When a robot arm swings down too far, its heel runs into a rubber bumper under the ceiling plate. This part holds that bumper. Distances are from the arm's shoulder axis.

- The steel plate's underside lies 70 mm above the axis. Its nose is 40 mm wide and ends 60 mm outward of the axis.
- The bumper is 40 mm across, with an M8 stud 12 mm long. It looks inward. Its centre line is 45 mm above the axis, in the middle of the nose, and its seat is 27.5 mm outward.
- The whole back of the bumper must be supported.
- The arm passes 26 mm to one side of the bumper's centre line.
- A full-speed hit pushes outward with about 6 kN.
- The part must be removable from below.
- Dry indoor air; 400 a year.

The hit acts 25 mm below the plate, so it tries to tip the part with 6 kN × 25 mm = 150 N m. A plain steel block answers that.

It is 30 mm thick, 40 wide and 45 high, which covers the bumper's full back and stays within the nose. I saw it 40 mm long from bright 45 × 30 flat bar. The drawn faces are then the two that matter, the one against the plate and the one behind the bumper, and neither needs milling.

Two M10 screws go up through it, 15 mm from the edge about which it tips: 150 N m / 15 mm = 10 kN, or 5 kN each. They stand 22 mm apart to pass either side of the bumper's M8 thread, with 1.6 mm of steel between. That thread is 14 mm deep for the 12 mm stud. Holes and thread are made in a jig, and the block is blackened.

The model, in CadQuery:

```python
"""Bumper block. x outward from the bumper's seat; it hangs from z = 0."""

import math
import cadquery as cq

PITCH = {3: 0.5, 4: 0.7, 5: 0.8, 6: 1, 8: 1.25, 10: 1.5, 12: 1.75, 16: 2}
CORE = {3: 2.5, 4: 3.3, 5: 4.2, 6: 5, 8: 6.8, 10: 8.5, 12: 10.2, 16: 14}
CLEAR = {3: 3.4, 4: 4.5, 5: 5.5, 6: 6.6, 8: 9, 10: 11}
POINT, RUN_ON = 140, 2.5  # drill point; pitches drilled past a blind thread
PLATE_Z = 70
NOSE_W = 40
BUFFER_THREAD = 8
BUMPER_D = 40
BUMPER_Z = 45
BLOCK_T, BLOCK_H, BLOCK_THREAD, BLOCK_SCREW_GAP = 30, PLATE_Z - BUMPER_Z + BUMPER_D / 2, 10, 22  # its block, as wide as the nose


def tan(degrees):
    return math.tan(math.radians(degrees))


BLOCK_SCREWS = [(BLOCK_T / 2, way * BLOCK_SCREW_GAP / 2) for way in (-1, 1)]
TAP_DEPTH = {"rib": 16, "stud": 14, "bumper": 14, "skin": 10, "motor": 14, "earth": 9}  # blind threads


def tapped(d, depth):
    """A blind thread with the core drill's run-on, from z = 0 down."""
    r, floor = CORE[d] / 2, depth + RUN_ON * PITCH[d]
    return (
        cq.Workplane("XZ")
        .polyline([(0, 0), (d / 2, 0), (d / 2, -depth), (r, -depth), (r, -floor), (0, -floor - r / tan(POINT / 2))])
        .close()
        .revolve(360, (0, 0, 0), (0, 1, 0))
    )


BUMPER_SEAT = (0, 0, BUMPER_Z - PLATE_Z)

block = (
    cq.Workplane("XY", origin=(0, 0, -BLOCK_H))
    .box(BLOCK_T, NOSE_W, BLOCK_H, centered=(False, True, False))
    .faces(">Z")
    .workplane(origin=(0, 0, 0))
    .pushPoints(BLOCK_SCREWS)
    .hole(CLEAR[BLOCK_THREAD])
    .cut(
        tapped(BUFFER_THREAD, TAP_DEPTH["bumper"])
        .rotate((0, 0, 0), (0, 1, 0), -90)
        .translate(BUMPER_SEAT)
    )
)

result = block
```
